- Datum: top face of a screw jack's housing, on the lift axis; mm, up positive.
- Job: close the housing, take the upward pull of 25 kN from the wheel's upper thrust bearing, and remove that bearing's play at assembly. The setting must then hold.
- Housing: M68x1.5 internal thread from −16 to −3, then a Ø69 mouth. Two opposite M6 brass-tipped screws press inward at −8.
- Thrust bearing: Ø60, 13 high, top face at −11.
- Wheel journal: Ø39.94, turning, ends at −4; side load 1.4 kN.
- Guide bush for the lifting screw: Ø35.08 sleeve, 8 long, pressed in from above; its Ø48 flange rests at +5.
- Greased inside, light dust outside.
- 1,000 a year.

Taking out play calls for a fine thread on the cap itself, since it can stop at any angle. The cap is C45, turned from bar and oiled. Thread, bearing recess, journal bore and bush seat must run true to each other.

Its thread is 15 mm long, of which 11 mm engages. With half the thread height resisting shear, the pull gives 25,000/(π × 66 × 11 × 0.5) = 22 MPa.

From below, a Ø60.1 recess 9 mm deep takes the bearing. A Ø40 bore, 8 mm deep, follows for the journal, then a Ø35 bore for the bush. The brass tips press 3 mm above the recess, where the wall is thick.

A Ø65.5 relief ends the thread, and the Ø68 rim turns freely in the housing's mouth. Two Ø4 holes on a 59 mm circle take a pin spanner, clear of the bush's flange.

The model, in FreeCAD:

```python
"""Cap. z = 0 is its underside, 20 mm below the housing's top face; up is positive.

WORM_Z, UPPER_SEAT_Z and CAP_Z are heights above the underside of the housing's foot.
"""

from math import radians, tan
import FreeCAD as App
import Part
from FreeCAD import Vector

EDGE = 0.5  # chamfer of turned edges
WORM_Z = 44
THRUST_BORE = 40
THRUST_D = 60
THRUST_H = 13
WHEEL_BODY_H = 34
JOURNAL_DEPTH = 8
UPPER_SEAT_Z = WORM_Z + WHEEL_BODY_H / 2 + THRUST_H
THRUST_SEAT_D = THRUST_D + 0.1  # E8: the housing washers centre themselves, and the journals take the side load
CAP_M, CAP_PITCH, METRIC_FLANK = 68, 1.5, 30  # ISO 261 M68x1.5
CAP_PITCH_D, CAP_ROOT = CAP_M - 0.65 * CAP_PITCH, CAP_M - 1.2 * CAP_PITCH
CAP_Z, CAP_H, CAP_RIM_H = 65, 25, 7
CAP_RELIEF_D, CAP_RELIEF_W = 65.5, 3
CAP_THREAD_L = CAP_H - CAP_RIM_H - CAP_RELIEF_W
CAP_SEAT = UPPER_SEAT_Z - CAP_Z
SPANNER_D, SPANNER_DEPTH, SPANNER_PCD = 4, 5, 59
SLEEVE_D = 35


def boss(d, z0, z1):
    return Part.makeCylinder(d / 2, z1 - z0, Vector(0, 0, z0))


def rims(body, *places):
    """The circular edges at the given (diameter, z)."""
    return [
        e for e in body.Edges
        if isinstance(e.Curve, Part.Circle)
        and any(abs(2 * e.Curve.Radius - d) + abs(e.Curve.Center.z - z) < 0.001 for d, z in places)
    ]


def thread_groove(root_d, open_d, pitch_d, width, flank, lead):
    """One right-hand turn of a thread's groove, `width` wide at its pitch diameter; it starts on +x at z = 0."""
    way = 1 if open_d > root_d else -1
    half = lambda d: width / 2 + way * (d - pitch_d) / 2 * tan(radians(flank))
    helix = Part.Wire(Part.makeHelix(lead, lead, pitch_d / 2))
    profile = Part.makePolygon([
        Vector(root_d / 2, 0, -half(root_d)),
        Vector(open_d / 2, 0, -half(open_d)),
        Vector(open_d / 2, 0, half(open_d)),
        Vector(root_d / 2, 0, half(root_d)),
        Vector(root_d / 2, 0, -half(root_d)),
    ])
    return helix.makePipeShell([profile], True, True)


def cut_thread(body, groove, z, lead, turns):
    for turn in turns:
        body = body.cut(groove.translated(Vector(0, 0, z + turn * lead)))
    return body


groove = thread_groove(CAP_ROOT, CAP_M + EDGE / 5, CAP_PITCH_D, CAP_PITCH / 2, METRIC_FLANK, CAP_PITCH)

cap = boss(CAP_M, 0, CAP_THREAD_L)
cap = cap.makeChamfer(CAP_PITCH, rims(cap, (CAP_M, 0)))
cap = cut_thread(cap, groove, 0, CAP_PITCH, range(-1, round(CAP_THREAD_L / CAP_PITCH) + 1))  # modelled in full, as it shows in the few jacks whose housing is cut open for display
cap = cap.fuse(boss(CAP_RELIEF_D, CAP_THREAD_L, CAP_H - CAP_RIM_H))
cap = cap.fuse(boss(CAP_M, CAP_H - CAP_RIM_H, CAP_H))
cap = cap.cut(boss(THRUST_SEAT_D, 0, CAP_SEAT))  # for the upper 51108 bearing
cap = cap.cut(boss(THRUST_BORE, CAP_SEAT, CAP_SEAT + JOURNAL_DEPTH))  # the wheel's upper journal runs here
cap = cap.cut(boss(SLEEVE_D, CAP_SEAT, CAP_H))
cap = cap.makeChamfer(
    EDGE, rims(cap, (CAP_M, CAP_H), (SLEEVE_D, CAP_H), (THRUST_BORE, CAP_SEAT), (THRUST_SEAT_D, 0))
)

spanner_holes = [
    Part.makeCylinder(SPANNER_D / 2, SPANNER_DEPTH, Vector(x, 0, CAP_H - SPANNER_DEPTH))
    for x in (SPANNER_PCD / 2, -SPANNER_PCD / 2)
]

result = cap.cut(spanner_holes)
Part.show(result)
```
